At the tail of a belt conveyor the bed's webs are cut away, and a plate on each side carries the drum's axle past their end. Lengths count from the drum's axis as fitted, "in" being toward the drive.

- Bed: the plate lies on the web's outer face, which ends 94 mm in. Behind the web are cross ties, tapped M8, at 108 and 208 mm in and 27 mm below the axis. They must fix the drum's height.
- Axle: 20 mm thick with flats 16 mm apart. It slides 40 mm in and 35 mm out, and must stop there.
- Finger guard: it moves with the axle at the same height. Its screw heads end 51.6 mm in from the axle.
- Tension screw: 20 mm outside the web. Its lug, 30 mm high, is welded on and ends 63 mm out. It pushes inward with 600 N.
- Room: 38.5 mm above the axis, but as little as 8 mm from 131 mm inward; 43 mm below.
- 200 a year, one shape for both sides.

All the functions lie in one plane, so this is a flat plate, laser-cut from 8 mm S235. It is painted after the lug is welded on.

One slot, 16.4 mm high, guides the axle's flats and lets the guard's screws pass. It runs from 91.6 mm in to 45 mm out. At its inner end the guard's screw head stops the travel after 40 mm, and at its outer end the axle stops after 35 mm.

The plate reaches 38 mm above the axis and 40 mm below. From 125 mm inward it drops to axis height, and this low tongue passes under the parts above to the second cross tie. The two bolt holes are 8.2 mm, close round M8, as they set the drum's height.

The screw pushes 16 mm outside the plate's middle: 600 × 16 = 9.6 N m. Even if all of it reached the tongue's bolt hole, with 31.8 mm left, the stress would be 9,600 / (31.8 × 8² / 6) = 28 MPa.

The outer end has 22 mm corners, which leave 34 mm of straight edge for the lug.

CAD program (OpenSCAD, mm):

```openscad
// Tail plate.
// Its low tongue reaches under the parts above; the slot takes the axle and the finger guard's screw.

$fn = 96;
eps = 0.01;

CLOSE = 8.2;  // holes and slots that hold a drum at its height
SERRATED_5 = [5.3, 10, 0.6];  // M5 lock washer: bore, outside, thickness
CAP_HEAD_5 = [8.5, 5, 4];  // M5: diameter, height, key
DRUM_BEARING = [20, 42, 12, 27, 0.6];  // 6004, in the tail drum
BAR_R = 3;
EAR_R = 5;
DRUM_D = 82;
BED_H = 120;
BED_Z = 1001;
DRUM_RISE = 2;
BED_TOP = BED_Z + BED_H;
AXIS_Z = BED_TOP + DRUM_RISE - DRUM_D / 2;
TIE_Z = AXIS_Z - 27;
DRUM_NIP_T = 3;  // finger guards inside the belt's loop
DRUM_NIP_GAP = 2;  // their gap to belt and drum
DRUM_NIP_R = DRUM_D / 2 + DRUM_NIP_GAP;
DRUM_NIP_BACK = DRUM_NIP_R + DRUM_NIP_T;
TAIL_IN = 40;
TAIL_OUT = 35;
TAIL_PLATE_X = [-222, -125, 63];  // start, step, end
TAIL_PLATE_Z = [-40, 0, 38];  // bottom, shoulder, top
TAIL_PLATE_T = 8;
TAIL_BOLT_X = [-208, -108];
AXLE_FLATS = 16;
AXLE_PLAY = 0.4;
TAIL_NOSE_R = 22;

start = TAIL_PLATE_X[0];
step = TAIL_PLATE_X[1];
end = TAIL_PLATE_X[2];
bottom = TAIL_PLATE_Z[0];
shoulder = TAIL_PLATE_Z[1];
top = TAIL_PLATE_Z[2];
inner = TAIL_IN + DRUM_NIP_BACK + SERRATED_5[2] + CAP_HEAD_5[1];
outer = TAIL_OUT + DRUM_BEARING[0] / 2;

module rounded_rectangle(size, r) {
    offset(r = r)
        square([size[0] - 2 * r, size[1] - 2 * r], center = true);
}

// where the tongue runs into the body
module root() {
    translate([step, bottom])
        square([EAR_R, shoulder - bottom]);
}

module outline() {
    // tongue
    hull() {
        for (y = [bottom + EAR_R, shoulder - EAR_R])
            translate([start + EAR_R, y])
                circle(EAR_R);
        root();
    }
    // body with its round nose
    hull() {
        root();
        translate([step + EAR_R, top - EAR_R])
            circle(EAR_R);
        for (y = [bottom + TAIL_NOSE_R, top - TAIL_NOSE_R])
            translate([end - TAIL_NOSE_R, y])
                circle(TAIL_NOSE_R);
    }
    // fillet in the step's inner corner
    difference() {
        translate([step - EAR_R, shoulder - eps])
            square(EAR_R + eps);
        translate([step - EAR_R, shoulder + EAR_R])
            circle(EAR_R);
    }
}

module tail_plate() {
    linear_extrude(TAIL_PLATE_T)
        difference() {
            outline();
            translate([(outer - inner) / 2, 0])
                rounded_rectangle([inner + outer, AXLE_FLATS + AXLE_PLAY], BAR_R);
            for (x = TAIL_BOLT_X)
                translate([x, TIE_Z - AXIS_Z])
                    circle(CLOSE / 2);
        }
}

tail_plate();
```
